A stainless M8 × 1.25 screw raises and lowers the cutting carriage of a mower through this nut. Heights count from the carriage's underside. There the carriage has a hexagonal pocket, 17.5 mm across flats and 10 mm deep, under a 2.6 mm plate with a 12.4 mm hole. The nut must lift the carriage solidly, yet give way if the carriage is stopped from below. For that, a coil spring of 13 mm inner diameter stands on the plate, 17 mm long when fitted, under a 12 × 18 × 1 mm shim and a standard circlip for a 12 mm shaft. The screw passes right through. Thrust reaches 180 N, without regular greasing. The batch is 6,000 a year.

One end has to lift and resist turning, and the other has to hold a spring. So the foot is a hexagon, 17 mm across flats and 10 mm high, that pushes up on the plate. A 12 mm stem goes through the plate and carries spring, shim and circlip. The groove starts at 10 + 2.6 + 17 + 1 = 30.6 mm, and the nut is 34 mm long.

Acetal slides on stainless steel without grease. The M8 thread is 16 mm long, nearly 13 turns, so 180 N presses its flanks with about 1 MPa. Above it the bore opens to 8.5 mm and clears the screw, which leaves 1.5 mm of wall under the groove. A moulded thread would need a core that unscrews; for 6,000 a year I prefer hexagon bar, turned, grooved and tapped in one chucking.

The model, in build123d:

```python
"""Lead nut."""

import math
from build123d import *

DRAFT = 1.0
WALL = 2.6  # the carriage's plate, which the stem goes through
LEAD_IN = 0.4
LEAD_D = 8
NUT_FLATS, NUT_HEX, NUT_D, NUT_LENGTH, NUT_THREAD, NUT_BORE = 17, 10, 12, 34, 16, 8.5
NUT_SPRING = 17
NUT_GROOVE = (11.5, 1.1, NUT_HEX + WALL + NUT_SPRING + 1)  # for a DIN 471 circlip: diameter, width, place


def slope(angle=DRAFT):
    return math.tan(math.radians(angle))


def grown(points, by):
    """A polygon with every side moved outward."""
    corners = [Vector(p[0], p[1]) for p in points]
    turn = math.copysign(1, sum(a.cross(b).Z for a, b in zip(corners, corners[1:] + corners[:1])))
    out = []
    for k, p in enumerate(corners):
        a, b = (p - corners[k - 1]).normalized(), (corners[(k + 1) % len(corners)] - p).normalized()
        n = Vector(a.Y + b.Y, -a.X - b.X) * (turn * by / (1 + a.dot(b)))
        out.append((p.X + n.X, p.Y + n.Y))
    return out


def contour(points, z=0.0, grow=0.0, radius=0.0):
    """A polygon at height z with rounded corners, offset by grow."""
    corners = [Vector(x, y, z) for x, y in grown(points, grow)]
    if not radius:
        return Wire.make_polygon(corners)
    turn = math.copysign(1, sum(a.cross(b).Z for a, b in zip(corners, corners[1:] + corners[:1])))
    arcs = []
    for k, p in enumerate(corners):
        a, b = (p - corners[k - 1]).normalized(), (corners[(k + 1) % len(corners)] - p).normalized()
        r = max(radius + grow * turn * math.copysign(1, a.cross(b).Z), 0.3)
        half = math.acos(a.dot(b)) / 2
        arcs.append((p - a * r * math.tan(half), p + (b - a).normalized() * r * (1 / math.cos(half) - 1), p + b * r * math.tan(half)))
    return Wire([e for k, arc in enumerate(arcs) for e in (Edge.make_line(arcs[k - 1][2], arc[0]), Edge.make_three_point_arc(*arc))])


def pad(points, z0, z1, grow=0.0, radius=0.0, draft=DRAFT):
    """An outline extruded from z0 to z1, which narrows on the way by the draft."""
    first = contour(points, z0, grow, radius)
    if not draft:
        return Solid.extrude(Face(first), (0, 0, z1 - z0))
    return Solid.make_loft([first, contour(points, z1, grow - abs(z1 - z0) * slope(draft), radius)], ruled=True)


def peg(at, d, z0, z1, draft=0.0):
    """A round peg or hole, d across at z0, which narrows toward z1 by the draft."""
    plane = Plane((at[0], at[1], z0), x_dir=(1, 0, 0), z_dir=(0, 0, z1 - z0))
    high = abs(z1 - z0)
    return Solid.make_cone(d / 2, d / 2 - high * slope(draft), high, plane) if draft else Solid.make_cylinder(d / 2, high, plane)


def turned(profile, at=(0, 0)):
    """A half section (radius, z), revolved about an upright axis."""
    return Pos(at[0], at[1]) * Solid.revolve(Face(Wire.make_polygon([(r, 0, z) for r, z in profile])), 360, Axis.Z)


def polar(radius, count, start=0.0, at=(0, 0)):
    return [(at[0] + radius * math.cos(a), at[1] + radius * math.sin(a)) for a in (math.radians(start + 360 * k / count) for k in range(count))]


def hexagon(at, flats, turn=30):
    return polar(flats / 2 / math.cos(math.radians(30)), 6, turn, at)


neck, width, groove = NUT_GROOVE
r = NUT_D / 2
with BuildPart() as nut:
    add(pad(hexagon((0, 0), NUT_FLATS, 0), 0, NUT_HEX, draft=0))
    add(turned([(0, 0), (r, 0), (r, groove), (neck / 2, groove), (neck / 2, groove + width), (r, groove + width), (r, NUT_LENGTH - LEAD_IN), (r - LEAD_IN, NUT_LENGTH), (0, NUT_LENGTH)]))
    add([peg((0, 0), LEAD_D, 0, NUT_THREAD), peg((0, 0), NUT_BORE, NUT_THREAD, NUT_LENGTH)], mode=Mode.SUBTRACT)

result = nut.part
```
